Eighteen cylindrical battery cells, 21.5 mm across, 70.5 mm long and 69 g each, lie side by side in a drone's battery, nine in a row and two rows high, and a holder at each end keeps them apart, which makes 300 a year. The case leaves a room 209.7 mm long and 47.7 mm high for it. At the plus end of each cell, an insulating ring covers the shoulder of the steel can and is flush with the plus cap. Flat copper strips laid out for 23.1 mm cell spacing are welded across the cell ends and must touch them all, cooling air has to rise between the cells, and a hard landing puts about 12 N on each holder.

The holder touches live cell ends and copper, so it must insulate. The load is small. A flat plate of 2 mm ABS is enough, and the laser cuts all its holes in one pass without a tool.

The plate is 209.1 × 47.4 mm, which leaves 0.3 mm of play at each end and 0.3 mm in height. Eighteen holes of 21.9 mm sit at 23.1 mm spacing, with 1.2 mm of material between them. The cells stand 1.6 mm apart, so air can pass.

The holes go right through. During bonding the cell ends can then be set level with the plate's outer face, and each strip lies flat on every cell that it joins. At a plus end the strip also crosses the shoulder of the can, which is the cell's minus pole. The holder doesn't cover it; only the cell's insulating ring prevents a short circuit there, so no cell may be fitted without its ring. The 0.4 mm of play in a hole is room for adhesive. Holes of 7 mm between the cells, cut open along the long edges, save mass and let air through.

The part in build123d (millimetres):

```python
"""Cell holder. Its pockets go right through: the cells are bonded into them with their ends on one flat plate, so that the strips lie on all."""

from build123d import *

CELL_PITCH = 23.1
CELL_ROWS = 9
CELL_LAYERS = 2
HOLDER_T = 2
HOLDER_RIM = 0.6
POCKET_D = 21.9
AIR_HOLE_D = 7
HOLDER_L, HOLDER_H = CELL_ROWS * CELL_PITCH + 2 * HOLDER_RIM, CELL_LAYERS * CELL_PITCH + 2 * HOLDER_RIM

with BuildPart() as p:
    with BuildSketch():
        RectangleRounded(HOLDER_L, HOLDER_H, POCKET_D / 2 - 2)
        with GridLocations(CELL_PITCH, CELL_PITCH, CELL_ROWS, CELL_LAYERS):
            Circle(POCKET_D / 2, mode=Mode.SUBTRACT)
        with GridLocations(CELL_PITCH, CELL_PITCH, CELL_ROWS - 1, CELL_LAYERS + 1):
            Circle(AIR_HOLE_D / 2, mode=Mode.SUBTRACT)
    extrude(amount=HOLDER_T)

result = p.part
```
